Operators must see the needle and vials of an instrument through its closed door. Please design the pane.

The door is moulded plastic, with an opening 156 mm wide and 125 mm high and corner radii of 4 mm. The pane goes against the flat inner face round that opening. Measured from the opening's centre, screw bosses stand on that face 92 mm to each side and leave a pane 174 mm of width. A steel sheet lies 19.5 mm behind the face, with an opening of the same size in line with the door's.

The load is a hand leaning on the pane or wiping it. It is used indoors at room temperature and cleaned with a damp cloth. The pane must not show fixings in the view. One goes in each of 1,000 instruments a year.

A flat clear pane behind the opening needs no tool of its own. I choose 2 mm acrylic, cut by laser, which also leaves a clean edge.

It measures 168 × 137 mm, so it laps the door by 6 mm all round. That lap is a continuous band for adhesive and keeps screws out of the view. A hand that presses from outside pushes the pane off its seat, so the bond carries that load around the whole edge and not at a few points.

At 168 mm the pane stays inside the 174 mm between the bosses. Its corners have a 4 mm radius, which avoids sharp points where acrylic would start to crack. Acrylic crazes in strong solvents, so the damp cloth in the brief is a condition of use.

The part in OpenSCAD (millimetres):

```openscad
// Window. x runs inward from the door's inner face, y to the left and z up; the opening's centre lies at y = 0, z = 182.5.

$fn = 96;

window_w = 156;
window_z = [120, 245];
pane_lap = 6;
pane_t = 2;
corner_r = 4;

// A rectangle over the spans u and v, with corners of radius r.
module rounded_rect(u, v, r) {
    translate([u[0] + r, v[0] + r])
        offset(r = r)
            square([u[1] - u[0] - 2 * r, v[1] - v[0] - 2 * r]);
}

// Drawn in (y, z) and extruded along x.
rotate([90, 0, 90])
    linear_extrude(pane_t)
        rounded_rect(
            [-window_w / 2 - pane_lap, window_w / 2 + pane_lap],
            [window_z[0] - pane_lap, window_z[1] + pane_lap],
            corner_r
        );
```
